Design the palm of a mechanical hand with two fingers and a thumb, for use in seawater. It stands on a plate with M4 threads at (−36, 25), (−45, −20) and (43, 16) mm, and its own axes are turned 14° toward the thumb. In those axes the fingers rock ±15° about front-to-back axes at x 19.5, y 6, height 85 and x −19, y 13, height 76 above the plate. Each finger's yoke is 33 mm wide and 21 mm deep, on a 3 by 30 mm pin, and is centred by a 10 mm coil spring, 20 mm long, lying 10.5 mm below the pin. From 4.8 mm above the pin the yoke's back stands out 3.5 mm further. A fork 2.5 mm thick and 27 mm wide swings with the yoke, and its prongs reach down beside the spring's ends to 15.2 mm below the pin. Eight sheathed ropes rise from adjusters in the plate to the fingers, and four leave sideways to the thumb; a spanner must reach the adjusters. The thumb's base sweeps a radius of 21.8 mm about (34, −10) in the plate's axes, up to height 31. To the same height its yoke, which needs a way 42.6 mm wide, swings in front of that from 25° toward −x to 65° toward +x, counted from straight ahead (−y). Grip presses a handle onto the front with 76 N at height 52, and a tool weighs up to 2 kg. Yearly need: 30.

The palm is a hollow box, because twelve sheaths must bow freely inside it. With that cavity, two spring troughs and slanted clearances, powder-printed PA12 is the natural choice at 30 a year: it needs no tool and no supports. Only the two seats of the spread pins are reamed, from the back.

The front wall is about 3.5 mm thick, with a 1 mm recess for a rubber pad where the handle presses. A 2 kg tool gives 19.6 N × 52 mm = 1 N m at the foot, which is 8 mm thick and spreads out to the three screws. The fingers' share of the grip closes within the palm, but the thumb's comes back through the plate: at most 76 N × 52 mm = 4 N m more. Together, 5 N m pull on the front screw, 49.5 mm before the foot's rear edge, with about 100 N. It stands 20 mm outside the wall, so over a width of 25 mm the foot bends with 100 N × 20 mm / (25 × 8² / 6 mm³) = 7.5 MPa, and PA12 bears over 40.

The back has a window 37 mm wide and 52.5 mm high under a screwed cover, and the thumb's side one of 27 by 42 mm. Sheaths and spanner pass through them.

The box widens upward to carry both fingers side by side. The yokes land on its sloping faces at 15°, so it forms their stops. A 1.5 mm hole in front of each pin lets a punch drive it out, and a 3 mm hole drains the top.

The model, in FreeCAD:

```python
"""Palm. The plate's top lies at z = 148, and x and y are the plate's; the palm faces -y, and the thumb is at +x."""

import FreeCAD as App
import Part
from FreeCAD import Vector
from math import atan2, cos, degrees, hypot, radians, sin, tan

X, Y, Z = Vector(1, 0, 0), Vector(0, 1, 0), Vector(0, 0, 1)
NECK_TOP = 140
PLATE_T = 8
FOOT_T = 8
PLATE_TOP = NECK_TOP + PLATE_T
FOOT_SCREWS = [(-36, 25), (-45, -20), (43, 16)]
SEAT_X = {"middle": 5.3, "base": 14.1}  # the plate's adjusters leave a spanner 5.9 all round, from the middle of each
SEAT_Y = {"finger": (14.5, 4.5), "thumb": (-4.5, -14.5)}  # for the strand that opens, and the one that closes
SPANNER_D = 11.4
PALM_TURN, PALM_FRONT, PALM_BACK = 14, -17, 24
PALM_ROWS = [(PLATE_TOP, -29, 24, -23, PALM_BACK, 3), (160, -29, 24, -22, PALM_BACK, 3), (181, -29, 25, PALM_FRONT, PALM_BACK, 3),
             (184, -26.5, 26, PALM_FRONT, PALM_BACK, 3), (217, -40, 37, PALM_FRONT, PALM_BACK, 4), (236, -41, 38, PALM_FRONT, 29, 6)]
PALM_ROOM = [(PLATE_TOP - 1, -25.5, 20.5, -19, 21.5, 2), (160, -25.5, 20.5, -18.5, 21.5, 2),
             (181, -22, 21, -13.5, 21.5, 2), (208, -32, 30, -13.5, 21.5, 2)]
COVER_X = 21.5
COVER_Z = (148.5, 206)
COVER_SILL = 2
SIDE_WINDOW = (-10, 17, 156, 198)  # the way of the thumb's sheaths, and of a spanner to their adjusters
COVER_SCREWS = [(-17.5, 172), (17.5, 184), (0, 201)]
PALM_PAD, PALM_PAD_AT, PAD_SEAT = (46, 24, 4), (0, 200), 1
DRAIN_D, DRAIN_AT = 3, (14, 224)
SIDE_GAP = 0.9
PIN_SEAT = 2.95
KNOCK_OUT_D = 1.5
ADJUSTERS = {"Adjuster": 14, "Long adjuster": 20}  # lengths of their threads
PULLEY_R = 7.5
YOKE_X = 16.5
YOKE_Y = 10.5
YOKE_FLANK = ((9.3, -3.5), (YOKE_X, 3.6))  # it lands on the palm at the end of the spread
SPREAD, LUG_T_PALM, SPREAD_PIN_L = 15, 4.1, 30
SPRING_D = 10
SPRING_L = 20
SPRING_DOWN = 10.5
TROUGH_RIM = 3  # beside the sheaths' ways a finger's trough ends so far below the spring's axis, which leaves its rims stout
PRONG, PRONG_TIP, PRONG_LOW = 3.5, 1.5, -15.2  # the spring forks' prongs reach past the coil's lower wire
FINGER_FORK_T = 2.5
FINGER_FORK_TOP = 3
FINGERS = {"index": ((19.5, 6, 233), 82, 36), "second": ((-19, 13, 224), 91, 22.5)}
SWING_AT = (34, -10)
THUMB_Z = 162
SWING_RANGE = (-65, 25)
THUMB_ROOM = 21.8
SIDES = {"index": 1, "second": -1, "thumb": -1}


def polygon(points, radius=0):
    corners = [Vector(*p) for p in points]
    if not radius:
        return Part.Face(Part.makePolygon(corners + corners[:1]))
    arcs = []
    for i, corner in enumerate(corners):
        a = (corners[i - 1] - corner).normalize()
        b = (corners[(i + 1) % len(corners)] - corner).normalize()
        half = a.getAngle(b) / 2
        middle = (a + b).normalize() * (radius / sin(half) - radius)
        reach = radius / tan(half)
        arcs.append((corner + a * reach, corner + middle, corner + b * reach))
    edges = []
    for i, arc in enumerate(arcs):
        edges.append(Part.Arc(*arc).toShape())
        edges.append(Part.LineSegment(arc[2], arcs[(i + 1) % len(arcs)][0]).toShape())
    return Part.Face(Part.Wire(edges))


def oblong(u0, u1, v0, v1, radius=0):
    return polygon([(u0, v0), (u1, v0), (u1, v1), (u0, v1)], radius)


def turned(point, angle):
    a = radians(angle)
    return point[0] * cos(a) - point[1] * sin(a), point[0] * sin(a) + point[1] * cos(a)


def along_x(face, x0, x1):
    """Extrudes a profile in y, z."""
    place = App.Placement(X * x0, App.Rotation(Vector(1, 1, 1), 120))
    return face.transformed(place.toMatrix()).extrude(X * (x1 - x0))


def along_y(face, y0, y1, rise=0):
    """Extrudes a profile in x, z, which may rise on its way."""
    place = App.Placement(Y * y0, App.Rotation(X, 90))
    return face.transformed(place.toMatrix()).extrude(Vector(0, y1 - y0, rise))


def along_z(face, z0, z1):
    return face.translated(Z * z0).extrude(Z * (z1 - z0))


def block(x0, x1, y0, y1, z0, z1):
    return Part.makeBox(x1 - x0, y1 - y0, z1 - z0, Vector(x0, y0, z0))


def boss(start, way, d, length):
    return Part.makeCylinder(d / 2, length, Vector(*start), way)


def lofted(rows):
    """The ruled solid through oblongs, each given by its z, its sides and its radius."""
    return Part.makeLoft([oblong(*row).translated(Z * z).OuterWire for z, *row in rows], True, True)


def mirrored(right):
    """The outline whose right half is given."""
    return polygon(right + [(-u, v) for u, v in right[::-1]])


def wet_seat(name, joint, pull):
    """x, y and the adjuster that stands there; the further of two is the taller, so that a spanner reaches it over the nearer."""
    thumb = name == "thumb"
    return SIDES[name] * SEAT_X[joint], SEAT_Y["thumb" if thumb else "finger"][pull > 0], list(ADJUSTERS)[joint == "base" if thumb else pull > 0]


def thumb_room(z0, z1):
    """The round that the thumb's cradle sweeps, and the room that the yoke sweeps."""
    corners = [turned((-THUMB_ROOM + 0.5, 0), -SWING_RANGE[1]), turned((-THUMB_ROOM + 0.5, -60), -SWING_RANGE[1]), (60, -60), turned((THUMB_ROOM - 0.5, -60), -SWING_RANGE[0]), turned((THUMB_ROOM - 0.5, 0), -SWING_RANGE[0])]
    sweep = polygon([(SWING_AT[0] + x, SWING_AT[1] + y) for x, y in corners])
    return boss((*SWING_AT, z0), Z, 2 * THUMB_ROOM, z1 - z0), along_z(sweep, z0, z1)


def prongs(spread):
    """The right half of a spring fork's underside, in x, z; its roof clears the coil at either stop."""
    half, hub, a = SPRING_L / 2, SPRING_DOWN - SPRING_D / 2 - 0.3, radians(spread + 2)
    corner = (half * sin(a) - hub) / cos(a)
    return [(hub * tan(a / 2), -hub), (half, corner), (half, PRONG_LOW + 0.3), (half + 0.3, PRONG_LOW), (half + PRONG_TIP, PRONG_LOW), (half + PRONG, corner)]


def spring_trough(spread, fork_t):
    """The room for a centring spring and for the fork that swings over it; the yoke meets its stop before the fork does."""
    (tip, low), (outer, corner) = prongs(spread)[-2:]
    reach, lean, travel = hypot(tip, low) + 0.5, degrees(atan2(tip, -low)), spread + 2
    arc = [turned((0, -reach), lean + travel * k / 3) for k in range(-3, 4)]
    right = [(arc[0][0] - 2.2, -SPRING_DOWN - SPRING_D / 2), (arc[0][0] - 2, arc[0][1]), *arc, turned((outer + 0.5, corner), travel), turned((outer + 0.5, FINGER_FORK_TOP), travel)]
    fork = along_y(mirrored(right), -fork_t / 2 - 0.4, fork_t / 2 + 0.4)
    r = SPRING_D / 2 + 0.2
    bottom = Part.Arc(Vector(-r, -SPRING_DOWN, 0), Vector(0, -SPRING_DOWN - r, 0), Vector(r, -SPRING_DOWN, 0)).toShape()
    sides = Part.makePolygon([Vector(r, -SPRING_DOWN, 0), Vector(r, 0, 0), Vector(-r, 0, 0), Vector(-r, -SPRING_DOWN, 0)])
    spring = along_x(Part.Face(Part.Wire([bottom, sides])), -SPRING_L / 2, SPRING_L / 2)
    return fork.fuse(spring).removeSplitter()


def yoke_room():
    """What a finger's yoke and first link take out of the palm as they rock."""
    lug, back = YOKE_Y + SIDE_GAP, YOKE_Y + SIDE_GAP + LUG_T_PALM
    (u, v), stop = (turned(corner, -SPREAD) for corner in YOKE_FLANK)
    side = [(stop[0] + 0.7, stop[1]), (20.5, 11), (20.5, 30)]
    right = [(u - 0.1 * (stop[0] - u), v - 0.1 * (stop[1] - v)), stop, *side]
    room = along_y(mirrored(right), -lug, lug)
    roof = mirrored([(1.5, 3.5), *side])
    others = [
        along_y(roof, -back, back + 20),
        along_y(roof, -back, -back - 20, -3.7),
        spring_trough(SPREAD, FINGER_FORK_T),
        block(-SPRING_L / 2, SPRING_L / 2, -PULLEY_R, PULLEY_R, -SPRING_DOWN - TROUGH_RIM, 0),
    ]
    for way in (-1, 1):
        others.append(along_z(oblong(-10.5, 10.5, *sorted((way * (PULLEY_R - 3.4), way * (PULLEY_R + 3.4))), 1), -7.4, 0))  # for the ferrules' collars
    others.append(boss((0, -SPREAD_PIN_L / 2, 0), Y, PIN_SEAT, SPREAD_PIN_L + 15))
    others.append(boss((0, 0, 0), -Y, KNOCK_OUT_D, back + 20))
    return room.multiFuse(others).removeSplitter()


body = lofted(PALM_ROWS).cut(lofted(PALM_ROOM))
body = body.cut(along_x(polygon([(5, 237), (PALM_FRONT - 1, 226), (PALM_FRONT - 1, 237)]), -45, 0))
body = body.multiFuse([boss((x, PALM_BACK, z), -Y, 7, 8) for x, z in COVER_SCREWS]).removeSplitter()
window = along_y(oblong(3 - COVER_X, COVER_X - 3, COVER_Z[0] + COVER_SILL, COVER_Z[1] - 3, 3), PALM_BACK - 3, PALM_BACK)
for x, z in COVER_SCREWS:
    window = window.cut(boss((x, PALM_BACK + 1, z), -Y, 6.6, 5))
body = body.cut(window)
body = body.cut(along_y(oblong(-COVER_X - 0.2, COVER_X + 0.2, COVER_Z[0] - 0.2, COVER_Z[1] + 0.2, 4.2), PALM_BACK - 1, PALM_BACK + 1))
for x, z in COVER_SCREWS:
    body = body.cut(boss((x, PALM_BACK, z), -Y, 4, 6.5))
(x, y, z), _, _ = FINGERS["second"]
rib = lofted([(h, x - half, x + half, PALM_BACK - 2, back, 1) for h, half, back in ((COVER_Z[1] + 2, 7, PALM_BACK + 0.5), (z - 6, 10, y + 15.5), (z + 4, 10, y + 15.5))])  # rib for the spread pin
body = body.fuse(rib).removeSplitter()
body = body.fuse(block(x - 14, x + 12, y - 5.5, y + 5.5, z - 21.5, z - 10)).removeSplitter()  # floor of its spring's trough
room = yoke_room()
for (x, y, z), _, _ in FINGERS.values():
    body = body.cut(room.translated(Vector(x, y, z)))
    for way in (-1, 1):
        body = body.cut(along_z(oblong(x - 10, x + 10, *sorted((y + way * 5.9, y + way * 9.4)), 1.5), PALM_ROOM[-1][0] - 1, z - 4))  # ways of the sheaths
body = body.cut(block(33, 45, -30, 35, 230, 240))
body = body.cut(boss((-45, *DRAIN_AT), X, DRAIN_D, 15))
x, z = PALM_PAD_AT
body = body.cut(along_y(oblong(x - PALM_PAD[0] / 2 - 0.2, x + PALM_PAD[0] / 2 + 0.2, z - PALM_PAD[1] / 2 - 0.2, z + PALM_PAD[1] / 2 + 0.2, 4), PALM_FRONT - 1, PALM_FRONT + PAD_SEAT))
body = body.cut(along_x(oblong(*SIDE_WINDOW, 4), 19, 35))

part = along_z(polygon([(-42, 29.5), (-42, -8), (-50, -14), (-50, -26), (20, -26), (20, 0), (49, 4), (49, 22), (30, 29.5)], 3), PLATE_TOP, PLATE_TOP + FOOT_T)
for room in (oblong(-27, 22, -20.5, 22.5, 2), oblong(-COVER_X - 0.3, COVER_X + 0.3, 0, PALM_BACK + 20)):
    part = part.cut(along_z(room.rotated(Vector(0, 0, 0), Z, PALM_TURN), PLATE_TOP, PLATE_TOP + FOOT_T))
part = part.fuse(body.rotated(Vector(0, 0, 0), Z, PALM_TURN)).removeSplitter()
for room in thumb_room(PLATE_TOP, THUMB_Z + 17):
    part = part.cut(room)
part = part.cut(boss((*wet_seat("index", "base", -1)[:2], PLATE_TOP), Z, SPANNER_D, FOOT_T + 5))  # room for the spanner in the tightest corner
for at in FOOT_SCREWS:
    part = part.cut(boss((*at, PLATE_TOP), Z, 4.5, FOOT_T))
    part = part.cut(boss((*at, PLATE_TOP + 4), Z, 7.5, FOOT_T))

result = part.removeSplitter()
Part.show(result)
```
